Each axle of a seabed crawler runs in two taper roller bearings, one near each wheel. This part holds one bearing and closes the oil-filled axle room.

- Datum: the end face of the axle tube, with a 1 mm shim on it that is lapped to set end float.
- The tube has a 90 mm bore and four M10 threads on a 118 mm circle; its outside is 140 mm.
- On the drive axle the gearbox's case takes the tube's place. Its end faces and threads are the same, but its 90 mm bore is only 14 mm deep.
- The bearing cup is 80 mm across and 16 mm wide. Its back lies 36 mm out from the datum, and the axle pushes it outward.
- A bought lip seal, 40 × 62 × 7 mm, runs on the 40 mm axle outside the bearing.
- The wheel turns round the part: its hollow is 172 mm across, starts 17 mm out and ends 53 mm out.
- Load: 15 kN radial with a stalled track.
- Oil inside is 30 kPa above the sea.
- Thirty-two a year.

The wheel's hollow lets the bearing sit almost under the track, which keeps the axle's overhang short. The housing reaches 50 mm out and stops 3 mm short of the wheel's web.

It is turned from S355. The cup is pressed into a 79.96 mm bore against a shoulder at 36 mm, which takes the axle's thrust. Round it the body is 96 mm across, an 8 mm wall. The 15 kN load puts 15,000 / (80 × 16) = 12 MPa on the seat.

An 89.97 mm pilot, 12 mm long, centres the housing in the tube. An O-ring groove in it keeps the oil in, whatever the shim's thickness. The 140 mm flange is 9 mm thick, has four 11 mm holes, and ends 10 mm out, clear of the wheel.

The lip seal sits in a 62 mm bore at the outer end, pressed in from outside against a 56 mm shoulder.

The part in CadQuery (millimetres):

```python
"""Bearing housing."""

import cadquery as cq

CLEARANCE = {3: 3.4, 4: 4.5, 5: 5.5, 6: 6.6, 8: 9, 10: 11, 12: 13.5, 16: 17.5, 20: 22}
GLAND_DEPTH = 2
GLAND_WIDTH = 3
CUP_FIT = 0.04
LEAD = 0.5  # lead-in chamfer
HOUSING = dict(flange=140, pilot=90, pilot_length=12, gland=-4, body=96, length=50, pcd=118, shoulder=36, shim=1)


def turned(*corners):
    """Revolves corners (diameter, z) about z. A third number is a chamfer there, or a radius if it is negative."""
    points = [(d / 2, z) for d, z, *_ in corners]
    section = cq.Sketch().polygon(points + points[:1])
    for d, z, *edge in corners:
        if edge:
            corner = section.reset().vertices(cq.selectors.NearestToPointSelector((d / 2, z, 0)))
            corner.chamfer(edge[0]) if edge[0] > 0 else corner.fillet(-edge[0])
    return cq.Workplane("XZ").placeSketch(section.reset()).revolve(360, (0, 0), (0, 1))


TAPER_OD = 80  # outside diameter
TAPER_CW = 16  # width of the outer ring
AXLE_OD = 62  # outer diameter of the lip seal, and the bore for it
AXLE_W = 7  # width of the lip seal

h = HOUSING
pilot, gland = h["pilot"] - 0.03, h["pilot"] - 2 * GLAND_DEPTH
cup, seat = TAPER_OD - CUP_FIT, h["shoulder"] - TAPER_CW
part = turned(
    (TAPER_OD + 1, -h["pilot_length"], LEAD),
    (pilot, -h["pilot_length"], 1),
    (pilot, h["gland"] - GLAND_WIDTH),
    (gland, h["gland"] - GLAND_WIDTH),
    (gland, h["gland"]),
    (pilot, h["gland"]),
    (pilot, h["shim"]),
    (h["flange"], h["shim"], LEAD),
    (h["flange"], 10, 1),
    (h["body"], 10, -1),
    (h["body"], h["length"], 2),
    (AXLE_OD, h["length"], LEAD),
    (AXLE_OD, h["length"] - AXLE_W),
    (56, h["length"] - AXLE_W),
    (56, h["shoulder"] + 4),
    (70, h["shoulder"] + 4),
    (70, h["shoulder"]),
    (cup, h["shoulder"]),
    (cup, seat),
    (TAPER_OD + 1, seat - 2),
)

result = (
    part.copyWorkplane(cq.Workplane("XY", origin=(0, 0, 10)))
    .polarArray(h["pcd"] / 2, 45, 360, 4)
    .hole(CLEARANCE[10], 10)
)
```
